A compressor of 870 kg is lifted by a fork truck. Design the passage that leads one fork through its base and also helps to carry the floor above. Heights are from the ground, in mm.

- Forks: 125 wide, 50 high.
- The passage runs between two upright beam webs, 1,042 apart. Each web has an opening 160 wide, from 16 to 94 high. In lifting, the forks bear on the upper edges of these openings.
- The floor plate and the beams' top flanges lie above, with their underside at 136. Web and flange meet in an inside radius of 4. All are S235, welded.
- Studs and nuts hang from the floor down to 120 and must stay clear of the forks.
- Free room below: down to 4.
- Load from the floor: half of a 460 kg drive set, taken at mid-length.
- Two per machine, 1,200 a year.

One folded channel can be both fork guide and floor beam. It is laser cut from 4 mm S235, bent up at two edges, and welded between the webs, so it is 1,042 mm long.

Inside it is 160 mm wide, and its floor lies 16 mm above the ground. Both match the openings, so a fork tip slides from one side to the other without meeting an edge beside or below it. A 125 mm fork has 17.5 mm to spare on each side.

The walls rise to the floor plate at 136 mm, which makes the channel 124 mm high. The forks stop at 94 mm against the webs, 26 mm below the hanging studs.

As a beam it is lightly loaded. Its section modulus is about 31,000 mm³, so 2,300 N × 1,042 / 4 / 31,000 gives 19 MPa.

The upper corners of the walls are cut off by 6 mm at both ends. Square corners would foul the 4 mm bend radius of the beams.

The model, in FreeCAD:

```python
"""Fork tunnel. A channel from pocket to pocket; it also carries the deck. z = 0 is its underside, 12 mm above the ground."""

import FreeCAD as App
import Part
from FreeCAD import Vector

WIDTH = 1050
DECK = 140
BASE_T = 4
FORK_W = 160
FORK_SILL = 16


def block(half, bottom, r):
    """A box along the tunnel, with its two long bottom edges rounded."""
    box = Part.makeBox(2 * half, 2 * reach, high, Vector(-half, -reach, bottom))
    long_edges = [e for e in box.Edges
                  if abs(e.CenterOfMass.z - bottom) < 0.01 and abs(e.CenterOfMass.y) < 0.01]
    return box.makeFillet(r, long_edges)


half, high, reach = FORK_W / 2 + BASE_T, DECK - FORK_SILL, WIDTH / 2 - BASE_T

# bent sheet: inside radius BASE_T, outside radius 2 * BASE_T
tunnel = block(half, 0, 2 * BASE_T).cut(block(half - BASE_T, BASE_T, BASE_T))

# top corners at both ends of the walls
corners = [e for e in tunnel.Edges
           if abs(e.CenterOfMass.z - high) < 0.01 and abs(abs(e.CenterOfMass.y) - reach) < 0.01]
tunnel = tunnel.makeChamfer(6, corners)

result = tunnel
Part.show(result)
```
